A small suction fan blows into a spiral housing that stands on a flat plastic deck. The joint between them has to be closed. Datum: fan axis on the deck.

- The housing's rim is held 1.0 mm above the deck by pads. The rim is 1.8 mm wide.
- Its outer edge follows a 36.25 mm radius about (0, -1.75) on the +x side, then a 40.5 mm radius about (0, 2.5), then runs straight along x = -40.5 to y = 34. The outlet's other side is at x = -13.
- Round pads stand at (33, 17) and (-37, -17), 6.6 mm across, and at (34, -17) and (-42, 17), 7.6 mm across.
- The impeller is 60 mm across and turns at 24,000 rpm, with its underside 1.6 mm above the deck, and 0.7 mm at the neck round its eye.
- Pressure difference: up to 3.7 kPa, in damp air.
- 60,000 a year.

The rim leaves a 1.0 mm gap, and moulded parts are never quite flat. I choose closed-cell foam 1.5 mm thick, which the rim squeezes by a third. It takes up no water.

A strip as narrow as the rim would be limp and hard to place. So the gasket is one sheet that also covers the spiral's floor, and it reaches 0.5 mm beyond the housing's outer edge.

Where nothing presses on it the foam stands 1.5 mm high, only 0.1 mm under the impeller and higher than the end of its neck. A 62 mm hole therefore keeps it out from under the wheel.

The pads stand in round notches, 5.6 and 6.6 mm across, in the sheet's edge. These leave the pads free to set the gap, and locate the sheet while the fan is fitted. Notches with play round the pads, 7.2 and 8 mm across, would cut right through the foam under the rim: they would reach 0.1 to 1.2 mm past its inner side, and a slot 0.2 to 0.3 mm wide and 1.0 mm high would stay open beside each pad. So each notch is 1 mm smaller than its pad. The foam overlaps the pads by 0.5 mm a side and presses on them, even when the die strays by the few tenths usual in foam. Should the pads push the edge of the 62 mm hole inward by as much, it still clears the wheel by 0.5 mm. It must be tucked down beside the pads before the fan is set on them, as foam on top of a pad would hold the housing up. The flat outline is cut with a rule die in one stroke.

The part in OpenSCAD (millimetres):

```openscad
// Fan gasket.

$fn = 180;

BIG_BOSS = 6;
GASKET_T = 1.5;
PAD_D = 7.4;
CASE_T = 1.8;
IMPELLER_R = 30;
SCROLL = [[-1.75, 34.25], [2.5, 38.5]];  // centre along Y and radius of its two arcs
MOUTH_Y = 29;
TONGUE_X = -15;
FAN_POSTS = [[33, 17], [34, -17], [-42, 17], [-37, -17]];
FAN_DOWELS = [FAN_POSTS[1], FAN_POSTS[2]];

// Points of an arc centred on the Y axis, from angle a0 up to, but without, a1.
function arc(y, r, a0, a1) =
    let (n = ceil($fn * abs(a1 - a0) / 360))
    [for (i = [0:n - 1]) let (a = a0 + (a1 - a0) * i / n) [r * cos(a), y + r * sin(a)]];

// Round holes, d across.
module bores(places, d) {
    for (p = places)
        translate(p) circle(d = d);
}

// The scroll winds clockwise, seen from above, from its tongue to the outlet on the +Y side.
module scroll_outline(grow) {
    y1 = SCROLL[0][0];
    r1 = SCROLL[0][1] + grow;
    y2 = SCROLL[1][0];
    r2 = SCROLL[1][1] + grow;
    tongue_x = TONGUE_X + grow;
    mouth_y = MOUTH_Y + 3 + grow;
    polygon(concat(
        arc(y1, r1, acos(tongue_x / r1), -90),
        arc(y2, r2, -90, -180),
        [[-r2, y2], [-r2, mouth_y], [tongue_x, mouth_y]]
    ));
}

linear_extrude(GASKET_T)
    difference() {
        scroll_outline(CASE_T + 0.7);
        bores([[0, 0]], 2 * IMPELLER_R + 2);
        // Notches 1 mm smaller than the feet of the pads, so that the foam presses on them
        bores(FAN_POSTS, BIG_BOSS - 0.4);
        bores(FAN_DOWELS, PAD_D - 0.8);
    }
```
